Each folding blade of a drone turns on a journal between two jaws 34 mm apart. From the lower jaw upward come a 1 mm thrust washer of 30.1 mm bore, the blade's 30 mm long bush of 30 mm bore, a 1 mm washer of 25.1 mm bore, and a disc spring of 25.4 mm bore, squeezed to 2 mm. A 12 mm bolt runs through both jaws.

The spring must keep its force however hard the nut is tightened. At full speed the blade pulls with 30 kN square to the axis, and a moment of about 240 N m tilts the bush. It is folded by hand over 113° each way, in rain and dust. The bush has a fabric liner, which needs a hard, smooth partner. We fit 720 a year.

To keep the nut's torque off the spring, the journal itself must be the spacer. This sleeve is 33.96 mm long, so the jaws close by only 0.04 mm before the bolt clamps them on it, and the spring stays at its set height.

The outside is 29.96 mm, a running fit in the bush. The blade's pull gives 30,000 / (30 × 30) = 33 MPa on average, and the tilting moment adds about 53 MPa at the edge. The liner wants a hard surface and the weather a stainless one, so I use 420, turned, hardened, and ground on journal and ends.

The top 3.6 mm steps down to 24.94 mm and centres the upper washer and the spring. The step lies 0.6 mm below that washer, so the spring presses on the blade and not on the sleeve. A 0.8 mm fillet eases the corner. The bore is 12.1 mm for the bolt.

The model, in build123d:

```python
"""Pivot sleeve."""

import math
from functools import cache
from build123d import *

ABOVE, BELOW = (Align.CENTER, Align.CENTER, Align.MIN), (Align.CENTER, Align.CENTER, Align.MAX)


def tan(angle):
    return math.tan(math.radians(angle))


def behind(places, depth):
    """The same places on the far face of what is so thick."""
    return [place * Pos(0, 0, -depth) * Rot(180, 0, 0) for place in places]


def holes(places, d, depth, point=False):
    """Holes down from each place; a blind one ends in the drill's point."""
    with Locations(*places):
        Cylinder(d / 2, depth, align=BELOW, mode=Mode.SUBTRACT)
    if point:
        with Locations(*behind(places, depth)):
            Cone(d / 2, 0, d / 2 / tan(59), align=ABOVE, mode=Mode.SUBTRACT)


def bosses(places, d, height):
    with Locations(*places):
        Cylinder(d / 2, height, align=ABOVE)


PIVOT_D = 12
JOURNAL_D = 30
PILOT_D = 25
THRUST_T = 1
SPRING_FREE = 2.85
SPRING_SQUEEZE = 0.85
SPRING_H = SPRING_FREE - SPRING_SQUEEZE
ROOT_T = 30
JAW_SLOT = ROOT_T + 2 * THRUST_T + SPRING_H
PIVOT_SLEEVE = (PIVOT_D + 0.1, JOURNAL_D - 0.04, JAW_SLOT - 0.04)  # bore, outside and length
SLEEVE_PILOT = (PILOT_D - 0.06, SPRING_H + THRUST_T + 0.6)  # the step at its top, for upper washer and spring


@cache
def make_pivot_sleeve():
    """The blade turns on it, and the bolt clamps it between the jaws, so that the nut's torque never reaches the spring."""
    bore, outside, length = PIVOT_SLEEVE
    pilot, step = SLEEVE_PILOT
    with BuildPart() as sleeve:
        Cylinder(pilot / 2, length)
        bosses([Pos(0, 0, -length / 2)], outside, length - step)
        fillet(sleeve.edges().filter_by(GeomType.CIRCLE).group_by(Axis.Z)[1].sort_by(SortBy.RADIUS)[0], 0.8)
        holes([Pos(0, 0, length / 2)], bore, length)
        rims = sleeve.edges().filter_by(GeomType.CIRCLE).group_by(Axis.Z)
        chamfer(rims[0] + rims[-1], 0.3)
    return sleeve.part


result = make_pivot_sleeve()
```
